Please design the part that hangs one side of a drone's battery tray on the two struts of a leg. The same part guides the battery. There are two in an aircraft, 240 a year.

Datum: the tray's top at its centre; x towards the leg, y along the battery, z up.
- Struts: 16 mm tubes at y ±61. Their axes cross z 0 at x 152 and lean 20 degrees inward going up. They can't be drilled here.
- Tray: lies underneath, with 4.5 mm holes for M4 screws from below at x 115 and 131, y ±61.
- Battery: its side is at x 96, with a rail that stands out 3.5 mm from z 6 to 12. It slides in along y by hand, often in a hurry, and a stop on it must meet the bracket at y -84.

In a 3 g landing the tray and all that it carries pull down with 340 N, up to 100 N of it on one strut. It gets wet.

The struts can't be drilled, so the bracket grips them. Each sleeve is 36 mm long, 22 mm outside and bored to 16.1 mm, with a slit and one M3 bolt beside it. At a friction of 0.2, holding 100 N takes about 100 / (0.2 × 2π) = 80 N of bolt tension, which leaves room for the nylon to relax.

One piece ties both sleeves to the battery guide, so the groove stays in line with the struts. The guide is 168 mm long, and its front end at y -84 is the battery's stop. The groove leaves 0.7 mm round the rail. At both mouths it flares by 3 mm, so the rail finds its way in without aiming.

Blocks 21 mm wide join guide and sleeves. Each has two holes, 5 mm wide and 9 mm deep, for M4 threaded inserts, since screws straight into nylon wear out.

Leaning bores and a flared groove would take many set-ups to mill. At 240 a year sintered PA12 makes them in one go.

CAD program (CadQuery, mm):

```python
"""Tray bracket. Clamps both struts of a leg and carries a side of the tray; the battery runs in one groove, flared at its mouths. z = 0 is the tray's top."""

import cadquery as cq

M3_CLEAR = 3.4
M4_INSERT = 5
SKID_X = 246
SKID_Z = 14
LEG_ANGLE = 20
LEG_Y = 61
STRUT_D = 16
TEE_SLIT = 1.5
SLEEVE_S0, SLEEVE_S1, SLEEVE_OD, PINCH_X, PINCH_W = 284, 320, 22, 14.5, 11
TRAY_Z, TRAY_T = 269, 3
TRAY_SCREW_XS = (115, 131)
PACK_W = 192
PACK_Z = TRAY_Z + TRAY_T
RAIL_Z0 = 6
RAIL_Z1 = 12
RAIL_OUT = 3.5
RAIL_PLAY = 0.7
GUIDE_Y, GUIDE_W, GUIDE_H, GUIDE_FLARE = 84, 9, 22, 3

PINCH_S = (SLEEVE_S0 + SLEEVE_S1) / 2


def on_leg(part, y):
    """Place a part on the right leg at y; its z runs up the leg."""
    return part.rotate((0, 0, 0), (0, 1, 0), -LEG_ANGLE).translate((SKID_X, y, SKID_Z - PACK_Z))


def rail_section(y, x0, x1, grow=0):
    """Across a battery rail or its groove, at y."""
    return (
        cq.Workplane("XZ", origin=(0, y, 0))
        .moveTo(x0, RAIL_Z0 - grow)
        .rect(x1 - x0, RAIL_Z1 - RAIL_Z0 + 2 * grow, centered=False)
        .val()
    )


inner = PACK_W / 2 + RAIL_PLAY


def groove(y, flare):
    return rail_section(y, inner - 1, inner + RAIL_OUT + flare, RAIL_PLAY + flare)


throat = GUIDE_Y - 2 * GUIDE_FLARE

# Sleeve and pinch lug, along the leg
clamp = (
    cq.Workplane("XY", origin=(0, 0, SLEEVE_S0))
    .circle(SLEEVE_OD / 2)
    .extrude(SLEEVE_S1 - SLEEVE_S0)
)
lug = (
    cq.Workplane("XY", origin=(0, 0, PINCH_S))
    .box(PINCH_X + 4.5, PINCH_W, 10, centered=(False, True, True))
    .edges("|Y and >X")
    .fillet(3)
)
clamp = clamp.union(lug)

# Strut bore, slit and pinch screw
bore_length = SLEEVE_S1 - SLEEVE_S0 + 20
bore = (
    cq.Workplane("XY", origin=(0, 0, SLEEVE_S0 - 20))
    .circle((STRUT_D + 0.1) / 2)
    .extrude(bore_length)
)
slit = cq.Workplane("XY", origin=(0, 0, SLEEVE_S0 - 20)).box(
    30, TEE_SLIT, bore_length, centered=(False, True, False)
)
screw = (
    cq.Workplane("XZ", origin=(PINCH_X, 0, PINCH_S))
    .circle(M3_CLEAR / 2)
    .extrude(PINCH_W, both=True)
)

bracket = (
    cq.Workplane("XZ")
    .polyline([
        (inner, 0),
        (inner + GUIDE_W, 0),
        (inner + GUIDE_W, GUIDE_H - 4),
        (inner + GUIDE_W - 4, GUIDE_H),
        (inner, GUIDE_H),
    ])
    .close()
    .extrude(GUIDE_Y, both=True)
)
for y in (-LEG_Y, LEG_Y):
    web = (
        cq.Workplane("XZ", origin=(0, y, 0))
        .polyline([(inner, 0), (138, 0), (146, 10), (139, 24), (122, 21), (inner, 28)])
        .close()
        .extrude(10.5, both=True)
    )
    inserts = (
        cq.Workplane("XY")
        .pushPoints([(x, y) for x in TRAY_SCREW_XS])
        .circle(M4_INSERT / 2)
        .extrude(9)
    )
    bracket = bracket.union(web).union(on_leg(clamp, y))
    for tool in (bore, slit, screw):
        bracket = bracket.cut(on_leg(tool, y))
    bracket = bracket.cut(inserts)

channel = cq.Solid.makeLoft(
    [
        groove(-GUIDE_Y, GUIDE_FLARE),
        groove(-throat, 0),
        groove(throat, 0),
        groove(GUIDE_Y, GUIDE_FLARE),
    ],
    True,
)
result = bracket.cut(cq.Workplane(obj=channel))
```
